A servo's gears need a lid that also holds their upper shaft ends and bolts the servo to its frame. Heights are from the servo's underside, x from the middle of its 40 x 20 mm body. The lid meets the case at 20.3 mm and a gear deck whose top is at 21.7 mm, with four beads 0.14 mm high for the lid to crush and peg holes at x = 3.9, y = ±7.3. It holds a 10 x 3 mm ball bearing at x = 10 from 32.7 mm up, loaded with 93 N, and two 3.6 x 1.8 mm bushes at x = -0.8 and -9.8 from 32.6 mm; the longer pin reaches 34.5 mm. A 2 mm pin circling the bearing's axis at 5.95 mm radius, up to 32.15 mm, must stop at ±105° from the +x direction under 82 N. The mounting face is at 24.1 mm, with 4.6 mm slotted holes on 48 x 10 mm. Four 2 mm screws come from below at x = ±17.4, y = ±7.4. The horn turns above 37.7 mm. Yearly need: 12,000.

So many seats in one light part call for injection moulding, here in PA6-GF30, stiff enough for the bearing load.

- The bearing seat is 9.96 mm, a light press, in a boss of 12.2 mm. A ledge above and the output shaft's shoulder, 0.2 mm below, keep the bearing in. A 0.8 mm rib ties this boss to those of the bushes.
- Two pegs of 1.5 mm reach down to 19.4 mm. They enter the deck with 2.3 mm still to close, while the longer pin meets its bush at 1.9 mm, so the pegs align the pins.
- Each stop ledge is 2.9 mm thick and cradles the pin 0.5 mm deep. The pressure is 82 / (1.73 x 1.85) = 26 MPa. On a flat face the pin would bear on a line.
- The mounting tabs are 2.3 mm thick, each with a 1.2 mm rib at its root.
- The screws cut their own thread in 1.6 mm pilot holes.
- The top ends at 37 mm, 0.7 mm under the horn.

CAD program (build123d, mm):

```python
"""Top cover."""

from functools import cache
from math import cos, radians, sin, tan
from build123d import *

length, width, height, corner_r = 40, 20, 37, 1
seam_high = 20.3
wall, draft, core_draft = 1, 1, 0.5
screw_x = 17.4
screw_y = 7.4
screw_hole = 2.15
screw_pilot = 1.6
screws = [(i * screw_x, j * screw_y) for i in (1, -1) for j in (1, -1)]
lead_in = 0.3
stage_1 = (0.3, 12, 48, 0.3)
stage_4 = (0.4, 14, 40, 0.3)
output_x = 10
middle_x = output_x - stage_4[0] * (stage_4[1] + stage_4[2]) / 2
motor_x = middle_x - stage_1[0] * (stage_1[1] + stage_1[2]) / 2
stop_angle = 105
face_1, face_2, face_3, face_4 = 1, 1.5, 2, 3.5
proud = 0.1
end_play, wheel_gap = 0.2, 0.45
pinion_1_l = face_2 + 2 * wheel_gap
pinion_3_l = face_4 + 2 * wheel_gap
pin_d = 1.99
bush_d = 3.6
bush_l = 1.8
deck_bush_l = 1.7
nest_l = 38.2
nest_w = 18.2
motor_face = 20.7
deck_top = motor_face + wall
nest_top = deck_top + 0.1
peg_x = 3.9
peg_y = 7.3
peg_d = 1.5
peg_l = 2.4
bush_boss_d = 5.6
rib_t = 0.8
gear_1_z = motor_face + deck_bush_l
wheel_1_z = gear_1_z + proud
gear_3_z = wheel_1_z + face_1 + pinion_1_l
wheel_3_z = gear_3_z + pinion_3_l
gears_top = wheel_3_z + face_3 + proud
cover_bush_z = gears_top + end_play
upper_bearing = (6, 10, 3)
upper_bearing_z = cover_bush_z + proud
upper_seat_d = upper_bearing[1] - 0.04
stop_r = 5.95
stop_d = 2
tab_z, tab_t, tab_span, tab_w, tab_tip_w, tab_r = 24.1, 2.3, 53.6, 19.9, 19.6, 2
mount_x, mount_y, mount_d, mount_slot, finger_r = 24, 5, 4.6, 2.5, 0.5
gusset_w, gusset_l, gusset_h = 1.2, 5.4, 2
blend_r, brow_r = 0.3, 0.8
top_z, wall_lean, wall_r = 35.7, 0.2, 0.7
slope_x, slope_angle, brow_x = -5, 2, -15.2
nose = [(-17.1, 33.2), (-19, 32.5), (-20.2, 30.8)]
tower_x, tower_w, tower_r, tower_lean, tower_foot = (2, 19.3), 18.4, 2, 0.45, 31
hump = [(-20.5, 7, 30.6, 4.6), (-15, 7.7, 32.6, 6.7), (-10, 8.4, 33.7, 7.3), (-5, 9, 34.5, 7.7), (0, 9.3, 35, 8.2), (7, 9.3, 35.2, 8.5)]
coves = [(-20.5, 30.8, 6.8, 30.7), (-17.5, 30.35, 7.2, 31.1), (-14, 31, 7.7, 32.3), (-10, 32.1, 8.25, 33.4), (-5, 33.5, 8.85, 34.5), (0, 34.7, 9.1, 35.3),
         (3.5, 35.4, 9, 35.8), (6.5, 35.6, 8.8, 36), (9, 35.1, 8.7, 35.7), (12, 33.7, 8.8, 34.7), (15, 32.1, 8.9, 33.4), (17.5, 31.7, 8.9, 32.8), (20.5, 32.4, 8.9, 32.6)]
pad_outline, pad_h = [(-4.7, 5.4), (8, 8.15), (14.5, 7.35), (18.3, 4.6)], 0.25
strip_x, strip_w, strip_pitch, strip_h, strip_lengths = -4.2, 1.1, 1.8, 0.15, (5.6, 6.8, 5.7, 4.5, 5.2)
boss_d, boss_foot_d, boss_top, ring_d, recess_d, shaft_hole = 13.4, 14, 36.7, 11, 8.4, 6.3
label_x = -10
label_l = 8.6
label_w = 13.4
label_r = 1.1
label_gap = 0.15
label_sink = 0.2
room_l, room_w, cover_pad_r, roof_z = 37.4, 17.3, 2, 34.6
low_roof = [(-19, 29.2), (-14, 29.8), (-5, 32.3), (3, 34), (8, 34), (15, 30.9), (19, 30.7)]
high_roof = [(-19, 30.6), (-17, 32.1), (-14.6, 34.2), (slope_x, roof_z), (19, roof_z)]
high_room = [(-18.6, 5.7), (-10, 7), (-3, 7.7), (17.7, 7.7)]
bearing_boss_d, pilot_tops = 12.2, (30.5, 29.2)
ledge_t, ledge_l, ledge_z, cradle_depth = 2.9, 5.2, wheel_3_z, 0.5
FOOT = (Align.CENTER, Align.CENTER, Align.MIN)


def level(z):
    return Plane.XY.offset(z)


def mirrored(points):
    """A plan outline from its +y half."""
    return [*[(x, -y) for x, y in points], *points[::-1]]


def turned(points, x=0):
    """A body of revolution about z from its (radius, height) outline."""
    with BuildPart() as body:
        with BuildSketch(Plane.XZ):
            Polygon(*points, align=None)
        revolve(axis=Axis.Z)
    return Pos(x, 0) * body.part


def nest(x, size, r, mouth, floor):
    """A pocket with round corners and a lead-in at its mouth."""
    way = 1 if floor > mouth else -1
    with BuildPart() as pocket:
        for z, wider in ((mouth, lead_in), (mouth + way * lead_in, 0), (floor, 0)):
            with BuildSketch(level(z)), Locations((x, 0)):
                RectangleRounded(size[0] + 2 * wider, size[1] + 2 * wider, r + wider)
        loft(ruled=True)
    return pocket.part


def corner_pads(r):
    """Rounded pads round the four case screws that run out into the corners."""
    with BuildSketch() as pads:
        with Locations(*[(x + (5 - r) * x / screw_x, y + (5 - r) * y / screw_y) for x, y in screws]):
            RectangleRounded(10, 10, r)
    return pads.sketch


def under(profile, floor):
    """All that lies under a side profile of (x, z) points."""
    with BuildPart() as prism:
        with BuildSketch(Plane.XZ):
            Polygon((profile[0][0], floor), (profile[-1][0], floor), *profile[::-1], align=None)
        extrude(amount=width, both=True)
    return prism.part


label_plane = Plane((label_x, 0, top_z + (label_x - slope_x) * tan(radians(slope_angle))), x_dir=(cos(radians(slope_angle)), 0, sin(radians(slope_angle))),
                    z_dir=(-sin(radians(slope_angle)), 0, cos(radians(slope_angle))))


def hump_section(x, half, round_z, top_half):
    foot, crest = (half + 0.06 * (round_z - tab_z), tab_z + tab_t), top_z + 0.1
    with BuildSketch(Plane.YZ.offset(x)) as section:
        with BuildLine():
            for s in (1, -1):
                Line((s * foot[0], foot[1]), (s * half, round_z))
                Bezier((s * half, round_z), (s * (half - 0.08 * (crest - round_z)), round_z + 0.8 * (crest - round_z)), (s * top_half, crest))
            Line((top_half, crest), (-top_half, crest))
            Line(foot, (-foot[0], foot[1]))
        make_face()
    return section.sketch


def cove_section(x, edge_z, half, crease_z):
    side, foot, rise = width / 2 + 0.1, tab_z - 1, crease_z - edge_z
    with BuildSketch(Plane.YZ.offset(x)) as section:
        with BuildLine():
            for s in (1, -1):
                Line((s * side, foot), (s * side, edge_z - 0.25))
                Bezier((s * side, edge_z - 0.25), (s * (side - 0.4), edge_z + 0.2), (s * (half + 0.3), edge_z + 0.1 * rise), (s * half, crease_z))
            Line((half, crease_z), (-half, crease_z))
            Line((side, foot), (-side, foot))
        make_face()
    return section.sketch


@cache
def top_cover_skin():
    """The top cover's outer body."""
    with BuildPart() as walls:
        for z, lean in ((tab_z, 0), (height, wall_lean)):
            with BuildSketch(level(z)):
                RectangleRounded(length - 2 * lean, width - 2 * lean, wall_r)
        loft()
    with BuildPart() as tower:
        for z, lean in ((tower_foot, 0), (top_z + 0.05, tower_lean)):
            with BuildSketch(level(z)), Locations((sum(tower_x) / 2, 0)):
                RectangleRounded(tower_x[1] - tower_x[0] - 2 * lean, tower_w - 2 * lean, tower_r)
        loft()
        fillet(tower.edges().group_by(Axis.Z)[-1], 0.4)
    with BuildPart() as tabs:
        with BuildSketch(level(tab_z)) as plan:
            root = length / 2 - corner_r
            Polygon(*mirrored([(-tab_span / 2, tab_tip_w / 2), (-root, tab_w / 2), (root, tab_w / 2), (tab_span / 2, tab_tip_w / 2)]), align=None)
            fillet([v for v in plan.vertices() if abs(v.X) > mount_x], tab_r)
            with GridLocations(2 * mount_x, 2 * mount_y, 2, 2):
                Circle(mount_d / 2, mode=Mode.SUBTRACT)
            with GridLocations(tab_span, 2 * mount_y, 2, 2):
                Rectangle(tab_span - 2 * mount_x, mount_slot, mode=Mode.SUBTRACT)
            fillet([v for v in plan.vertices() if abs(v.X) > tab_span / 2 - 0.01 and abs(v.Y) < mount_y + mount_slot / 2 + 0.01], finger_r)
        extrude(amount=tab_t)
        fillet(tabs.edges().group_by(Axis.Z)[-1], blend_r)
    tab_top, end = tab_z + tab_t, length / 2 - wall_lean * tab_t / (height - tab_z)
    with BuildPart() as gussets:
        with BuildSketch(Plane.XZ):
            Polygon((end - 0.5, tab_z + 1), (end + gusset_l + 1, tab_z + 1), (end + gusset_l + 1, tab_top - gusset_h / gusset_l), (end - 0.5, tab_top + gusset_h + 0.2), align=None)
        extrude(amount=gusset_w / 2, both=True)
        fillet(gussets.edges().sort_by(Axis.Z)[-3:].filter_by(lambda e: e.length > gusset_l), blend_r)
        # The blend at the tab's root
        with BuildSketch(Plane.XZ):
            with Locations((end + blend_r - 0.01, tab_top + blend_r - 0.01)):
                Rectangle(2 * blend_r, 2 * blend_r, align=(Align.MAX, Align.MAX))
                Circle(blend_r, mode=Mode.SUBTRACT)
        extrude(amount=width / 2 - wall_r, both=True)
        mirror(about=Plane.YZ)
    with BuildPart() as boss:
        add(turned([(0, top_z + pad_h), (boss_foot_d / 2, top_z + pad_h), (boss_d / 2, boss_top), (ring_d / 2, boss_top), (ring_d / 2 - 0.05, height),
                    (recess_d / 2 + 0.05, height), (recess_d / 2, boss_top), (0, boss_top)], output_x))
        fillet(boss.edges().filter_by(GeomType.CIRCLE).sort_by(SortBy.RADIUS)[-2], blend_r)
    with BuildPart() as skin:
        # Gear housing: hump, tower and the coves beside them, trimmed to the crest line and the walls
        loft([hump_section(*row) for row in hump])
        add(tower.part)
        loft([cove_section(*row) for row in coves])
        with BuildSketch(Plane.XZ) as crest:
            brow = (brow_x, top_z + (brow_x - slope_x) * tan(radians(slope_angle)))
            Polygon((nose[-1][0], seam_high), (length, seam_high), (length, top_z), (slope_x, top_z), brow, *nose, align=None)
            fillet([v for v in crest.vertices() if nose[-1][0] + 0.1 < v.X < brow_x - 0.1], 1.5)
            fillet([v for v in crest.vertices() if abs(v.X - brow_x) < 0.01], brow_r)
        extrude(amount=width, both=True, mode=Mode.INTERSECT)
        add(walls.part, mode=Mode.INTERSECT)
        # Skirt
        with BuildSketch(level(tab_z)):
            RectangleRounded(length, width, corner_r)
        extrude(amount=seam_high - tab_z, taper=core_draft)
        # Mounting tabs with open holes, and their ribs
        add([tabs.part, gussets.part])
        # Raised pad with five strips, and the stepped boss round the shaft
        with BuildSketch(level(top_z)):
            with BuildLine():
                flank = ThreePointArc(*pad_outline[:3])
                TangentArc(pad_outline[2], pad_outline[3], tangent=flank % 1)
                mirror(about=Plane.XZ)
                for x, y in (pad_outline[0], pad_outline[3]):
                    Line((x, y), (x, -y))
            make_face()
        extrude(amount=pad_h)
        with BuildSketch(level(top_z + pad_h)):
            for k, strip_l in enumerate(strip_lengths):
                with Locations((strip_x + strip_l / 2, (k - 2) * strip_pitch)):
                    RectangleRounded(strip_l, strip_w, 0.2)
        extrude(amount=strip_h)
        add(boss.part)
        # Recess for the label
        with BuildSketch(label_plane):
            RectangleRounded(label_l + 2 * label_gap, label_w + 2 * label_gap, label_r + label_gap)
        extrude(amount=label_sink, both=True, mode=Mode.SUBTRACT)
    return skin.part


def bush_seat(x, d, floor, mouth):
    """The seat of a pin bush, with its lead-in."""
    r, way = d / 2, 1 if mouth > floor else -1
    return turned([(0, floor), (r, floor), (r, mouth - way * lead_in), (r + lead_in, mouth), (0, mouth)][::way], x)


def stop_ledges():
    """Two ledges, backed by the pegs' posts, each with a cradle that takes the stop pin on its whole flank."""
    with BuildPart() as ledges:
        with BuildSketch(level(ledge_z)):
            for s in (1, -1):
                with Locations(Location((output_x, 0), s * stop_angle)):
                    with Locations((upper_bearing[1] / 2 + ledge_l / 2, s * (stop_d / 2 - cradle_depth + ledge_t / 2))):
                        Rectangle(ledge_l, ledge_t)
                    with Locations((stop_r, 0)):
                        Circle(stop_d / 2 + 0.02, mode=Mode.SUBTRACT)
        extrude(amount=roof_z + 0.4 - ledge_z, taper=-core_draft)
    return ledges.part


def top_cover_pegs():
    """Two pegs that enter the deck before the gear pins reach their bushes."""
    r, tip = peg_d / 2, nest_top - peg_l
    with BuildPart() as pegs:
        with Locations((peg_x, peg_y), (peg_x, -peg_y)):
            add(turned([(0, tip), (r - lead_in, tip), (r, tip + lead_in), (r, nest_top), (0, nest_top)]))
    return pegs.part


@cache
def top_cover_room():
    """All that is hollow in the top cover."""
    with BuildPart() as roof:
        for z, lean in ((low_roof[0][1] - 1, 0), (top_z, 0.1)):
            with BuildSketch(level(z)) as plan:
                Polygon(*mirrored([(x - lean * x / length * 2, y - lean) for x, y in high_room]), align=None)
                fillet(plan.vertices().group_by(Axis.X)[-1], 4)
                fillet(plan.vertices().group_by(Axis.X)[0], 2)
        loft()
        add(under(high_roof, seam_high), mode=Mode.INTERSECT)
        add(under(low_roof, seam_high))
    with BuildPart() as room:
        # Room for the gears, under a roof that follows hump and coves
        with BuildSketch(level(nest_top)):
            RectangleRounded(room_l, room_w, 0.5)
            add(corner_pads(cover_pad_r), mode=Mode.SUBTRACT)
            with Locations((output_x, 0)):
                Circle(room_w / 2 - 0.03)
        extrude(amount=top_z - nest_top, taper=core_draft)
        add(roof.part, mode=Mode.INTERSECT)
        # Nest for the gear deck, and the two pegs on their posts
        add(nest(0, (nest_l, nest_w), corner_r, seam_high, nest_top))
        with BuildSketch(level(nest_top)):
            for s in (1, -1):
                with Locations((peg_x, s * peg_y)):
                    Circle(peg_d / 2 + 0.05)
                with Locations((peg_x, s * (peg_y + 1))):
                    Rectangle(rib_t, 2)
        extrude(amount=top_z - nest_top, taper=-core_draft, mode=Mode.SUBTRACT)
        add(top_cover_pegs(), mode=Mode.SUBTRACT)
        # Bosses for the bearing and the bushes, tied by a rib, and the two stop ledges
        with BuildSketch(level(upper_bearing_z)):
            with Locations((output_x, 0)):
                Circle(bearing_boss_d / 2)
            with Locations((middle_x, 0), (motor_x, 0)):
                Circle(bush_boss_d / 2)
        extrude(amount=3, taper=-draft, mode=Mode.SUBTRACT)
        with BuildSketch(level(upper_bearing_z + 0.5)), Locations(((motor_x + output_x) / 2, 0)):
            Rectangle(output_x - motor_x, rib_t)
        extrude(amount=2, mode=Mode.SUBTRACT)
        add(stop_ledges(), mode=Mode.SUBTRACT)
        # Seats, the shaft's hole and the screws' pilot holes
        seat_r, seat_top = upper_seat_d / 2, upper_bearing_z + upper_bearing[2]
        add(turned([(0, upper_bearing_z), (seat_r + lead_in, upper_bearing_z), (seat_r, upper_bearing_z + lead_in), (seat_r, seat_top), (seat_r - 0.5, seat_top),
                    (seat_r - 0.5, seat_top + 0.1), (shaft_hole / 2, seat_top + 0.1), (shaft_hole / 2, boss_top), (0, boss_top)], output_x))
        add([bush_seat(x, bush_d, cover_bush_z + bush_l, cover_bush_z) for x in (middle_x, motor_x)])
        with Locations((middle_x, 0, cover_bush_z + bush_l)):
            Cylinder(pin_d / 2 + end_play, 2 * end_play, align=FOOT)
        for x, pilot_top in zip((screw_x, -screw_x), pilot_tops):
            with Locations((x, screw_y), (x, -screw_y)):
                add(turned([(0, nest_top), (screw_hole / 2, nest_top), (screw_pilot / 2, nest_top + lead_in), (screw_pilot / 2 - 0.07, pilot_top), (0, pilot_top)]))
    return room.part


with BuildPart() as cover:
    add(top_cover_skin())
    add(top_cover_room(), mode=Mode.SUBTRACT)
    add(top_cover_pegs())

result = cover.part
```
